On a linear module, this target rides on the carriage's side and trips inductive M8 end sensors that have a 2 mm reach. From the carriage's centre, its flat side face runs 37 mm each way, 56 mm off the module's centre line, with M3 threads 7 and 27 mm to the rear at the sensors' height; the sensors' ends stand 59 mm off the centre line. The front sensor must switch when the carriage's centre reaches it, the rear one when it is still 34 mm behind that centre, and either signal must last through 20 mm of overtravel. The yearly need is 1,000.

The two switching points fix the edges: one at the carriage's centre and one 34 mm behind it. A single 34 mm plate therefore serves both ends, and it still covers the sensor after 20 mm of overtravel.

Inductive sensors respond well to mild steel, so it is laser-cut from 2 mm DC01 and zinc plated. In the 3 mm between carriage and sensor, 2 mm of steel leaves a 1 mm gap, half the sensor's reach.

The screws must not stand proud into that gap. Their countersunk heads are 1.86 mm deep, so they fit within the sheet.

A width of 12 mm covers the 8 mm sensor with 2 mm to spare on each side.

CAD program (build123d, mm):

```python
"""Flag, lying flat. x runs to the rear from its middle, which sits 17 mm behind the carriage's centre; z = 0 lies against the carriage's side, and z points to the sensors."""

from collections import namedtuple
from build123d import *

Holes = namedtuple("Holes", "at way d depth tapped sink run_out", defaults=[False, None, 3])  # run_out: pitches of core hole under a thread
UP = (0, 0, 1)
DOWN = (0, 0, -1)
NEAR = (0, -1, 0)
SIDES = (-1, 1)


def mirrored(half):
    return half + [(-y, *rest) for y, *rest in reversed(half)]


BASE_L = 639
SLIDER_L = 90
SLIDER_X = 575
LEG_Y = 56
LEG_BACK = 8
BRAKING = 10
BUMPER_L = 18
GIVE = BUMPER_L - LEG_BACK
TRAVEL = (GIVE + SLIDER_L / 2 - SLIDER_X, BASE_L - GIVE - SLIDER_L / 2 - SLIDER_X)
COUNTERSINK = 6.8
FRONT_LIMIT = 65
SENSOR_Z = 40
FLAG_T, FLAG_W, FLAG_L, FLAG_PITCH = 2, 12, 34, 20  # passes 1 mm from the sensors
FLAG_X = FRONT_LIMIT - (SLIDER_X + TRAVEL[0] + BRAKING) + FLAG_L / 2
FLAG_TAPS = Holes([(FLAG_X + s * FLAG_PITCH / 2, LEG_Y, SENSOR_Z) for s in SIDES], NEAR, 3, 9, True)
FLAG_HOLES = Holes([(x - FLAG_X, 0, FLAG_T) for x, _, _ in FLAG_TAPS.at], DOWN, 3.4, FLAG_T)


def rectangle(width, low, high, radius=0):
    return mirrored([(width / 2, low, radius), (width / 2, high, radius)])


FLAG_OUTLINE = rectangle(FLAG_L, -FLAG_W / 2, FLAG_W / 2, 1)


def outline(corners):
    with BuildSketch() as sketch:
        with BuildLine():
            Polyline([c[:2] for c in corners], close=True)
        make_face()
        for y, z, *radius in corners:
            if any(radius):
                fillet(sketch.vertices().sort_by_distance((y, z, 0))[0], radius[0])
    return sketch.sketch


def seats(holes, out=0):
    """The mouths of the holes, z pointing out of the metal."""
    return [Plane(p, z_dir=-Vector(holes.way)).offset(out).location for p in holes.at]


with BuildPart() as flag:
    extrude(outline(FLAG_OUTLINE), FLAG_T, dir=UP)
    with Locations(*seats(FLAG_HOLES)):
        CounterSinkHole(FLAG_HOLES.d / 2, COUNTERSINK / 2, counter_sink_angle=90)

result = flag.part
```
